- Stands a carton conveyor on its bed; one at each of four crossings.
- Datum: the bed's top and the outer face of the conveyor's side plate.
- Bed: 80 mm square tube with 8 mm corner radii, crossing under the conveyor. It has M8 threads 32 mm out from the side plate, 18 mm either side of the tube's middle.
- Side plate: M5 threads 81 mm above the bed, at the same ±18 mm.
- Load: up to 800 N down, and 100 N across the conveyor when someone leans on it.
- The conveyor must lift off with hand tools, reached from outside.
- Wiped down. 240 a year.

An angle is enough: one leg against the side plate, one on the bed. I turn the lower leg outward, so that both rows of screws can be reached from outside.

It is laser-cut from 5 mm stainless and folded once, with a 7.5 mm inside radius. The width is 64 mm, just the flat that the tube has between its corner radii, so the foot does not rock. The upright reaches 95 mm, 14 mm above the screws.

Downward load reaches the bed 12.5 mm further out, where the fold's radius ends: 800 N x 12.5 mm / 267 mm³ = 37 MPa. The sideways push can add 100 N x 76 mm / 267 mm³ = 28 MPa near the fold. Together they stay far below yield.

The bed holes are 9 mm for M8 and the side holes 5.5 mm for M5, which leaves a little play to line the conveyor up. The feet are tumbled to take off the laser's edge.

The model, in CadQuery:

```python
"""Carton foot."""

import cadquery as cq

SILL_TOP = 350
BEARER = 80
LUG_PLATE = (150, 56, 8)
BED_TOP = SILL_TOP + LUG_PLATE[2] + BEARER
BRACKET_T = 5
BRACKET_FOOT = 50
BRACKET_HOLE = 32
CARTON_Z = 505
CARTON_FOOT_W = 64
CARTON_FOOT_Z = 14
CLEAR = {3: 3.4, 4: 4.5, 5: 5.5, 6: 6.6, 8: 9, 10: 11, 12: 13.5, 16: 17.5}
SIDES = (-1, 1)


def bent_section(plane, t, foot, top):
    """Sheet of thickness t, bent at an inside radius of 1.5 t."""
    bend = 2.5 * t
    return (
        cq.Workplane(plane)
        .moveTo(0, top)
        .lineTo(0, bend)
        .tangentArcPoint((bend, 0), relative=False)
        .lineTo(foot, 0)
        .lineTo(foot, t)
        .lineTo(bend, t)
        .tangentArcPoint((t, bend), relative=False)
        .lineTo(t, top)
        .close()
    )


width = CARTON_FOOT_W
height = CARTON_Z + CARTON_FOOT_Z - BED_TOP

t = BRACKET_T
foot = bent_section("YZ", t, BRACKET_FOOT, height + 14).extrude(width / 2, both=True)
foot = foot.cut(
    cq.Workplane("XY")
    .pushPoints([(s * 18, BRACKET_HOLE) for s in SIDES])
    .circle(CLEAR[8] / 2)
    .extrude(t)
)
foot = foot.cut(
    cq.Workplane("XZ")
    .pushPoints([(s * 18, height) for s in SIDES])
    .circle(CLEAR[5] / 2)
    .extrude(-t)
)

result = foot
```
